Two of these close the ends of a driver that runs along a sealing band; that makes 800 a year. Each keeps chips out and holds a felt that wipes the band and presses it down.

Heights are from the band's seat, lengths from the driver's middle.
- Driver: a channel 12.6 mm wide, roof at 14.3, ending at 53 mm. The wall above is 3 mm thick; an M3 countersunk screw comes through it at 24 mm. The part of its end face to cover is 17 mm wide, centred on the band, and up to 17.3 high.
- Band: 12 × 0.15 mm, in a recess 12.6 mm wide and 0.3 mm deep in the face of the profile that it seals. Crest 8.8 high to 12 mm out, then two arcs of 45.4 mm radius down to the seat at 51 mm. Only the felt may touch it.
- Felt: 12.4 wide, 5 high, 4 thick. Squeezed by 0.6 mm it presses with about 3 N.

Oil and dust are normal here.

The curved underside, felt pocket and thin hollow would take long to mill, and 800 a year pay for a mould. Acetal stands the oil.

A tongue 12 mm wide slides into the channel and starts at 20.5 mm, just inside the screw. Its underside follows the band's path with a gap of about 0.65 mm, so the band runs clear. From behind, the core hollows it to walls of 1.1 mm, which avoids sink marks; the walls are drafted by 1°. A 6 mm boss stays for the screw, and its M3 thread is tapped afterwards in a jig.

The hollow ends at 52.9 mm, so the core comes out freely: the end plate above the tongue's back starts at 53 mm. A hollow to 53.2 mm would thin the end wall from 1.6 to 1.3 mm, but the plate would overhang it by 0.2 mm and catch the core.

The felt sits where the band comes down to its seat. Its pocket is 3.8 mm wide at the floor and so pinches the felt by 0.2. The floor lies 4.4 mm above the band, which gives the 0.6 mm squeeze.

The end plate is 1.5 mm thick and 17.3 mm wide at the level of the tongue's back. Its draft of 0.6° leaves 1.2 mm and 17.0 mm at the lip; that is the width asked for, and 2.2 mm past the channel. With 17 mm at the tongue's back, it would be 0.14 mm a side short at the lip. It ends 0.8 mm above the seat, which is 0.5 mm clear of the profile.

CAD program (build123d, mm):

```python
"""Wiper cap. The blue cap of the driver; its hollow tongue covers the band's ramp and carries the felt.

Heights run along x, with the band's seat at x = 22.2 (BAND_X); lengths run along y from the driver's middle;
z runs across the band from its middle.
"""

import math
from build123d import *

SIZE = 45
HALF = SIZE / 2
BAND_T = 0.15
RECESS_DEPTH = 0.3
BAND_X = HALF - RECESS_DEPTH
LIFT, LIFT_CREST, LIFT_FOOT = 8.8, 12, 51  # the band's wave inside the driver
LIFT_ANGLE = 2 * math.atan(LIFT / (LIFT_FOOT - LIFT_CREST))
LIFT_R = (LIFT_FOOT - LIFT_CREST) / 2 / math.sin(LIFT_ANGLE)
CARRIAGE_L = 106
DRIVER_OUT = 39.5
DRIVER_BOTTOM = -8.5
DRIVER_FLOOR = 36.5
WIPER_T = 1.5
WIPER_OVER = 0.15  # the end plate's extra width a side at the tongue's back: its draft leaves the 17 mm to be covered at the lip
WIPER_SCREW_AT = 24
TONGUE_W, TONGUE_END, TONGUE_WALL, TONGUE_GAP, TONGUE_BOSS_D = 12, 20.5, 1.1, 0.8, 6
FELT_H = 5
FELT_T = 4
FELT_SQUEEZE, FELT_PINCH = 0.6, 0.2  # between the band and the floor of its slot (about 3 N), and between the slot's walls
FELT_Y = CARRIAGE_L / 2 - FELT_T / 2 + FELT_PINCH
FELT_FLOOR = BAND_X + BAND_T + FELT_H - FELT_SQUEEZE
DRAFT = 1


def facing(point, way):
    """The place of a hole's mouth or a screw's seat, whose outside lies toward way."""
    return Plane(origin=point, z_dir=way).location


RIGHT = (1, 0, 0)


def turned(points):
    """A body of revolution about z from its (radius, z) outline."""
    with BuildPart() as body:
        with BuildSketch(Plane.XZ):
            Polygon(*points, align=None)
        revolve(axis=Axis.Z)
    return body.part


def bore(d, depth, lead_in=0):
    """A flat-bottomed or through bore."""
    mouth = [(d / 2 + lead_in, 0), (d / 2, -lead_in)] if lead_in else [(d / 2, 0)]
    return turned([(0, 0), *mouth, (d / 2, -depth), (0, -depth)])


def wave(offset=0.0):
    """The band's way from the crest of its wave down to the profile, offset outward: (x, y) of
    the start, middle and end of the upper arc, then of the middle and end of the lower one."""
    upper = [(BAND_X + LIFT - LIFT_R + (LIFT_R + offset) * math.cos(a), LIFT_CREST + (LIFT_R + offset) * math.sin(a)) for a in (0, LIFT_ANGLE / 2, LIFT_ANGLE)]
    lower = [(BAND_X + LIFT_R - (LIFT_R - offset) * math.cos(a), LIFT_FOOT - (LIFT_R - offset) * math.sin(a)) for a in (LIFT_ANGLE / 2, 0)]
    return upper + lower


def beside_wave(offset, x, y_end):
    """The area between the wave, offset outward, and the line at x, for y from -y_end to y_end."""
    p = wave(offset)
    with BuildSketch() as area:
        with BuildLine():
            Line((p[0][0], 0), p[0])
            ThreePointArc(*p[:3])
            ThreePointArc(*p[2:])
            Polyline(p[4], (p[4][0], y_end), (x, y_end), (x, 0))
            mirror(about=Plane.XZ)
        make_face()
    return area.sketch


def felt_slot(wall=0.0):
    """The felt's room across the tongue, open toward the band; with wall, the plastic round it too."""
    with BuildPart() as slot:
        with BuildSketch(Plane.YZ.offset(FELT_FLOOR + wall)):
            with Locations((FELT_Y - (FELT_T - FELT_PINCH) / 2 - wall, 0)):
                Rectangle(2 * FELT_T, 2 * TONGUE_W, align=(Align.MIN, Align.CENTER))
        extrude(amount=-FELT_H - wall, taper=-DRAFT)
        fillet(slot.edges().filter_by(Axis.Z).group_by(Axis.X)[-1], 0.3 + wall)
    return slot.part


def wiper_outside():
    """End plate and solid tongue, drafted both ways from the tongue's back."""
    back, lip = Plane.YZ.offset(DRIVER_FLOOR), BAND_X + TONGUE_GAP
    with BuildPart() as outside:
        with BuildSketch(back):
            with Locations(((TONGUE_END + CARRIAGE_L / 2 + WIPER_T / 2) / 2, 0)):
                Rectangle(CARRIAGE_L / 2 + WIPER_T / 2 - TONGUE_END, TONGUE_W)
        extrude(amount=lip - DRIVER_FLOOR, taper=DRAFT)
        extrude(beside_wave(TONGUE_GAP, 0, CARRIAGE_L), amount=TONGUE_W, both=True, mode=Mode.SUBTRACT)
        add(felt_slot(), mode=Mode.SUBTRACT)
        with BuildSketch(back) as plate:
            with Locations((CARRIAGE_L / 2 + WIPER_T / 2, 0)):
                Rectangle(WIPER_T, 2 * (WIPER_OVER - DRIVER_BOTTOM))
        extrude(amount=lip - DRIVER_FLOOR, taper=DRAFT * 0.6)
        extrude(plate.sketch, amount=DRIVER_OUT - DRIVER_FLOOR, taper=DRAFT * 0.6)
        fillet(outside.edges().filter_by_position(Axis.X, FELT_FLOOR - 0.1, FELT_FLOOR + 0.1).sort_by(Axis.Y)[-1], 0.3)
    return outside.part


def wiper_hollow():
    """What the mould's core takes out of the tongue, beside the screw's hole."""
    start, end = TONGUE_END + TONGUE_WALL, CARRIAGE_L / 2 - 0.1  # short of the end plate, which would catch the core
    with BuildPart() as hollow:
        with BuildSketch(Plane.YZ.offset(DRIVER_FLOOR)) as mouth:
            with Locations(((start + end) / 2, 0)):
                Rectangle(end - start, TONGUE_W - 2 * TONGUE_WALL)
            with Locations((WIPER_SCREW_AT, 0)):  # screw boss, joined to the end wall
                Circle(TONGUE_BOSS_D / 2, mode=Mode.SUBTRACT)
            fillet(mouth.vertices().filter_by(lambda v: abs(v.Y) > 1), 0.8)
        extrude(amount=BAND_X - DRIVER_FLOOR, taper=DRAFT)
        extrude(beside_wave(TONGUE_GAP + TONGUE_WALL, 0, CARRIAGE_L), amount=TONGUE_W, both=True, mode=Mode.SUBTRACT)
        add(felt_slot(TONGUE_WALL), mode=Mode.SUBTRACT)
        fillet(hollow.edges().filter_by(lambda e: e.bounding_box().max.X < DRIVER_FLOOR - 1 and (abs(e.center().Z) > 1 or e.center().X < FELT_FLOOR - 1)), 0.4)
    return hollow.part


with BuildPart() as cap:
    add(wiper_outside())
    add(wiper_hollow(), mode=Mode.SUBTRACT)
    with Locations(facing((DRIVER_FLOOR, WIPER_SCREW_AT, 0), RIGHT)):
        add(bore(3, DRIVER_FLOOR - BAND_X), mode=Mode.SUBTRACT)

result = cap.part
```
